- Links a pneumatic piston rod to the two fingers of a robot's gripper.
- Datum: the line through the two finger-drive pins.
- Rod: M12 female thread, 20 mm deep, its end face 28 mm above the datum.
- It slides 25 mm in a greased bronze bush with a 44 mm bore, on the rod's axis.
- Drive pins: hardened, 8 × 28 mm, 11 mm to each side of the axis, square to the plane of the fingers.
- Finger forks and rollers, 12 mm thick, work round the pins and rise to 19 mm above them.
- Pull 3,000 N at most. If one finger meets the piece first, the pull is off-centre.
- Dirt gets in from below.
- One to a gripper, 300 a year.

An off-centre pull tries to tip the part, so it is a piston in its own right: 43.92 mm in diameter, ground, and 38 mm high for guidance in the bush. Untreated C45, at about 200 HB, is too soft to run in bronze where dirt gets in, so the sliding surface must be induction-hardened to at least 50 HRC before it is ground.

The stud is turned in one piece with it. It is 17 mm long, so it does not bottom in the rod. Its neck is relieved to 9.4 mm for the thread run-out, and there 3,000 N gives 43 MPa.

A 12.6 mm slot, 30 mm high, takes the fingers. It ends 20 mm above the pins, just clear of the forks, and leaves an 8 mm web under the stud. Both pin holes are reamed in line through the two cheeks at 7.98 mm, a press fit. A 10 mm entry lets the pins sit below the sliding surface.

The model, in FreeCAD:

```python
"""Crosshead. z = 0 is its underside, 10 mm below the line through the drive pins; the stud points to +z."""

import FreeCAD as App
import Part
from FreeCAD import Vector

LEAD = 0.5  # lead-in chamfer, and the break of a cut edge that a hand meets
SLIP = 0.04  # comes off a pilot or a sliding shaft

FORE = Vector(1, 0, 0)

BODY_TOP = -19
GRIP_STROKE = (-5, 20)  # shut, open
ROD_OUT = 10
ROD_THREAD = (12, 20)
PIVOT_Z = -62
FINGER_SLOT = 12.6
GUIDE_BORE = 44
CROSSHEAD_UNDER = 10
CROSSHEAD_GAP = 30
CROSSHEAD_HEIGHT = BODY_TOP - ROD_OUT + GRIP_STROKE[0] - PIVOT_Z + CROSSHEAD_UNDER
DRIVE_PIN_Y, DRIVE_PIN_D, DRIVE_PIN_LENGTH, DRIVE_PIN_SPOT = 11, 8, 28, 10
DRIVE_PIN_HOLE = DRIVE_PIN_D - 0.02  # a press fit


def revolved(outline):
    """Revolves an outline of (radius, height) about the z axis."""
    points = [Vector(r, 0, z) for r, z in outline]
    face = Part.Face(Part.makePolygon(points + points[:1]))
    return face.revolve(Vector(0, 0, 0), Vector(0, 0, 1), 360)


def holes(shape, spots, *steps):
    """Stepped holes of (diameter, depth), from the fore side towards -x."""
    for spot in spots:
        for diameter, depth in steps:
            shape = shape.cut(Part.makeCylinder(diameter / 2, depth, spot, FORE * -1))
    return shape


body_r = GUIDE_BORE / 2 - SLIP
neck_r = 9.4 / 2
stud_r = ROD_THREAD[0] / 2
neck_top = CROSSHEAD_HEIGHT + 4
stud_top = CROSSHEAD_HEIGHT + 17
stud_lead = (stud_r - neck_r) / 3
stud_tip = 1.2

part = revolved([
    (0, 0),
    (body_r - LEAD, 0),
    (body_r, LEAD),
    (body_r, CROSSHEAD_HEIGHT - LEAD),
    (body_r - LEAD, CROSSHEAD_HEIGHT),
    (neck_r, CROSSHEAD_HEIGHT),
    (neck_r, neck_top),
    (stud_r - stud_lead, neck_top),
    (stud_r, neck_top + stud_lead),
    (stud_r, stud_top - stud_tip),
    (stud_r - stud_tip, stud_top),
    (0, stud_top),
])

part = part.cut(Part.makeBox(FINGER_SLOT, 2 * GUIDE_BORE, CROSSHEAD_GAP, Vector(-FINGER_SLOT / 2, -GUIDE_BORE, 0)))

DRIVE_PINS = [Vector(GUIDE_BORE / 2, y, CROSSHEAD_UNDER) for y in (DRIVE_PIN_Y, -DRIVE_PIN_Y)]
part = holes(part, DRIVE_PINS, (DRIVE_PIN_SPOT, (GUIDE_BORE - DRIVE_PIN_LENGTH) / 2), (DRIVE_PIN_HOLE, GUIDE_BORE))

result = part
Part.show(result)
```
